Close the underside of the electronics housing at the front of a motion platform. The part carries only itself, but it must come off for service.

Datum: x from the centre plane, y rearward from the box's front wall, z up from the box's underside. The housing is 196 mm wide. Its underside is level from y 0 to −56, then rises to z 27.5 at y −102, where a 1 mm front cover stands with its lower edge at z 27.5.

M4 threads wait at x ±88, y −21 and −82, and behind the wall at x ±35, y 12.5. There the box's 1 mm bottom has a recess, 118 mm wide at the wall and 76 mm wide at y 20, with 0.2 mm more for the seam. Leave a service opening of 30 × 14 mm at x 29, y −89; a loose plate closes it from inside, held by one M4 screw at x 0, y −74. Mains wiring runs inside the housing, so the tray must be earthed; the six threads that wait for it are. Indoors, 1,000 a year.

One sheet can follow the whole underside, so the tray is a single 1 mm blank of DC01, laser-cut and folded twice. It matches the thickness of the box's bottom, and the two lie flush.

The level part runs on behind the wall as a tapered tongue, 118 mm wide narrowing to 76, which fills the recess in the bottom. Two screws hold it there, so the rear edge can't hang down. On both sides of the tongue the tray's rear edge lies at y −0.4. At y 0, where the box's bottom begins, it would leave no seam for the paint and the folds' tolerance. The tongue is set forward by the same 0.4 mm and ends at y 19.6. The recess's own 0.2 mm would leave only 0.14 mm across the tongue's slanting edges, and two coats of 0.07 mm fill that. Now the seam is at least 0.4 mm everywhere. Painted, it keeps 0.26 mm, just over the 0.25 mm by which the tray can shift in its screw holes.

The first fold lifts the front part by about 31° to follow the housing. The second makes a lip, 156 mm long and 8 mm high, which stands behind the front cover's lower edge. It closes the gap and stiffens the tray's free edge. The lip stops 20 mm short of each side.

All seven M4 screws pass through 4.5 mm holes, which leaves play for the folds' tolerance. The service opening is cut with the blank. The tray is powder-coated, except for the lands under the screw heads. These are masked and stay bare, so that the screws earth the tray and the loose plate.

The part in CadQuery (millimetres):

```python
"""Nose tray."""

import math
import cadquery as cq

SKIN_T = 1
SEAM = 0.2
CLEAR = {4: 4.5}  # clearance holes
TONGUE = [(59, 0), (38, 20)]  # of the nose tray, let into the bottom shell
NOSE_X = 98
NOSE_L = 102
NOSE_CHIN = (56, 27.5)
NOSE_SCREW_X = 88
CHIN_SCREW_Y, BELLY_SCREW_Y, TONGUE_SCREW = -82, -21, (35, 12.5)
SERVICE_AT, SERVICE, SHUTTER_SCREW_Y = (29, -89), (30, 14), -74
LIP_X, LIP_H = NOSE_X - 20, 8
RELIEF = 1.5  # width of the bend reliefs, and their depth past the bend

NOSE_Y = SKIN_T - NOSE_L  # back of the front cover
SLOPE = math.atan2(NOSE_CHIN[1], NOSE_L - NOSE_CHIN[0])
SIN, COS = math.sin(SLOPE), math.cos(SLOPE)
NOSE_Z = -(NOSE_Y + NOSE_CHIN[0]) * math.tan(SLOPE)

# outer face of the chin, from the knee
CHIN = cq.Plane(origin=(0, -NOSE_CHIN[0], 0), xDir=(1, 0, 0), normal=(0, SIN, COS))
ACROSS_CHIN = cq.selectors.ParallelDirSelector(CHIN.zDir)


def on_chin(x, y):
    """The point of the chin above (x, y), in the chin's own coordinates."""
    return (x, (y + NOSE_CHIN[0]) / COS)


# belly and chin, with an inside bend radius of SKIN_T
rear = -2 * SEAM  # the tongue moves forward too, or paint would fill the seam along its slanting edges
inner_knee = -NOSE_CHIN[0] + SKIN_T * math.tan(SLOPE / 2)
tray = (
    cq.Workplane("YZ", origin=(-NOSE_X, 0, 0))
    .polyline([
        (-NOSE_CHIN[0], 0),
        (rear, 0),
        (rear, SKIN_T),
        (inner_knee, SKIN_T),
        (NOSE_Y + SKIN_T * SIN, NOSE_Z + SKIN_T * COS),
        (NOSE_Y, NOSE_Z),
    ])
    .close()
    .extrude(2 * NOSE_X)
)
tray = tray.edges(cq.selectors.NearestToPointSelector((0, -NOSE_CHIN[0], 0))).fillet(2 * SKIN_T)
tray = tray.edges(cq.selectors.NearestToPointSelector((0, inner_knee, SKIN_T))).fillet(SKIN_T)

tongue = [(x, y + rear) for x, y in TONGUE]
tongue += [(-x, y) for x, y in reversed(tongue)]
tray = tray.union(cq.Workplane("XY").polyline(tongue).close().extrude(SKIN_T))

# room for the lip's bend, and a relief at each end of it
bend = math.pi / 2 - SLOPE
setback = 2 * SKIN_T * math.tan(bend / 2)
nose_edge = on_chin(0, NOSE_Y)[1]
reliefs = (
    cq.Workplane(CHIN)
    .pushPoints([(s * (LIP_X + RELIEF / 2), nose_edge) for s in (-1, 1)])
    .rect(RELIEF, 2 * (setback + RELIEF))
    .extrude(SKIN_T)
    .edges(ACROSS_CHIN)
    .fillet(0.45 * RELIEF)
)
gap = cq.Workplane(CHIN).center(0, nose_edge).rect(2 * LIP_X, 2 * setback).extrude(SKIN_T)
tray = tray.cut(reliefs).cut(gap)

# lip
bend_y, bend_z = NOSE_Y + 2 * SKIN_T, NOSE_Z + setback  # bend axis


def on_bend(radius, angle):
    return (bend_y - radius * math.cos(angle), bend_z - radius * math.sin(angle))


lip = (
    cq.Workplane("YZ", origin=(-LIP_X, 0, 0))
    .moveTo(*on_bend(2 * SKIN_T, bend))
    .threePointArc(on_bend(2 * SKIN_T, bend / 2), on_bend(2 * SKIN_T, 0))
    .lineTo(NOSE_Y, NOSE_Z + LIP_H)
    .lineTo(NOSE_Y + SKIN_T, NOSE_Z + LIP_H)
    .lineTo(*on_bend(SKIN_T, 0))
    .threePointArc(on_bend(SKIN_T, bend / 2), on_bend(SKIN_T, bend))
    .close()
    .extrude(2 * LIP_X)
)
tray = tray.union(lip)

# service opening
service = (
    cq.Workplane(CHIN)
    .center(*on_chin(*SERVICE_AT))
    .rect(*SERVICE)
    .extrude(SKIN_T)
    .edges(ACROSS_CHIN)
    .fillet(1)
)
tray = tray.cut(service)

# screw holes
chin_holes = (
    cq.Workplane(CHIN)
    .pushPoints([
        on_chin(-NOSE_SCREW_X, CHIN_SCREW_Y),
        on_chin(NOSE_SCREW_X, CHIN_SCREW_Y),
        on_chin(0, SHUTTER_SCREW_Y),
    ])
    .circle(CLEAR[4] / 2)
    .extrude(SKIN_T)
)
belly_holes = (
    cq.Workplane("XY")
    .pushPoints([(s * x, y) for x, y in ((NOSE_SCREW_X, BELLY_SCREW_Y), TONGUE_SCREW) for s in (-1, 1)])
    .circle(CLEAR[4] / 2)
    .extrude(SKIN_T)
)
result = tray.cut(chin_holes).cut(belly_holes)
```
